We need a clamp that hangs flat plates from a 12 mm round rail under a drone. It should slide along the rail when loose and hold firmly when its plate is screwed on.

Take the rail's axis as datum. The plate's top lies 9 mm below it. A vertical M4 screw, 11.5 mm to the side, comes up through the plate and is tightened to 1 N m. In some places it enters a post whose end is 9 mm above the axis; elsewhere it takes a nut there. The batteries' side is 11.5 mm from the axis, on the side away from the screw.

A payload ahead of the rail's end can pull one clamp down with 95 N in a hard landing. The rail is a thin-walled laminate tube and must not be scored. Used outdoors; 1,500 a year.

One screw can do both jobs if it crosses a slit. The block has a 12.1 mm bore and a 0.5 mm slit from the bore out through the screw's side. Tightening the M4 that hangs the plate also closes the jaws on the rail.

The height is 18 mm, so the block fills the space between plate and post. It reaches 9 mm toward the batteries, which leaves 2.5 mm, and its corners there are rounded by 6 mm. On the other side it ends at 17 mm, 3.2 mm past the 4.5 mm screw hole.

It is milled from 6061, 10 mm thick, with profile and bore cut in one set-up. A slitting saw cuts the slit in the set-up that drills the screw hole. The block is then tumbled so that no edge scores the tube. The hung load alone, 95 N at 11.5 mm, bends the 2.95 mm wall over the bore to about 75 MPa.

The screw could load that wall far more. At 1 N m it pulls with about 1,250 N, which by the same sum would make some 990 MPa if nothing stopped the jaws, and 6061-T6 yields at about 276 MPa. With a 2.5 mm slit, which could be milled along with the profile, the jaws would bend for good before the screw is tight, with only the thin rail to prop them. That is why the slit is sawn, and only 0.5 mm wide: its outer ends meet at about the point where the bore has closed on the rail, and most of the further pull passes from jaw to jaw. Since the jaws stop there, a wider bore could leave the rail loose, so the bore is held between 12.05 and 12.1 mm.

CAD program (FreeCAD, mm):

```python
"""Rail clamp. The screw that hangs a plate on it also draws the slit shut."""

import FreeCAD as App
import Part
from FreeCAD import Vector

CLEAR = {2.5: 2.9, 3: 3.4, 4: 4.5}
SLIT = 0.5  # sawn; its outer ends meet before the screw can overbend the jaws
RAIL_D = 12
GRIP_H, GRIP_T, GRIP_SCREW, GRIP_END, GRIP_BORE = 18, 10, 11.5, 17, RAIL_D + 0.1

clamp = Part.makeBox(GRIP_H / 2 + GRIP_END, GRIP_T, GRIP_H,
                     Vector(-GRIP_H / 2, -GRIP_T / 2, -GRIP_H / 2))
back_edges = [e for e in clamp.Edges
              if abs(e.CenterOfMass.x + GRIP_H / 2) < 1e-4 and abs(e.CenterOfMass.y) < 1e-4]
clamp = clamp.makeFillet(6, back_edges)

bore = Part.makeCylinder(GRIP_BORE / 2, GRIP_T + 2, Vector(0, -GRIP_T / 2 - 1, 0), Vector(0, 1, 0))
slit = Part.makeBox(GRIP_END + 1, GRIP_T + 2, SLIT, Vector(0, -GRIP_T / 2 - 1, -SLIT / 2))
screw = Part.makeCylinder(CLEAR[4] / 2, GRIP_H + 2, Vector(GRIP_SCREW, 0, -GRIP_H / 2 - 1))
clamp = clamp.cut(bore).cut(slit).cut(screw)

result = clamp
Part.show(result)
```
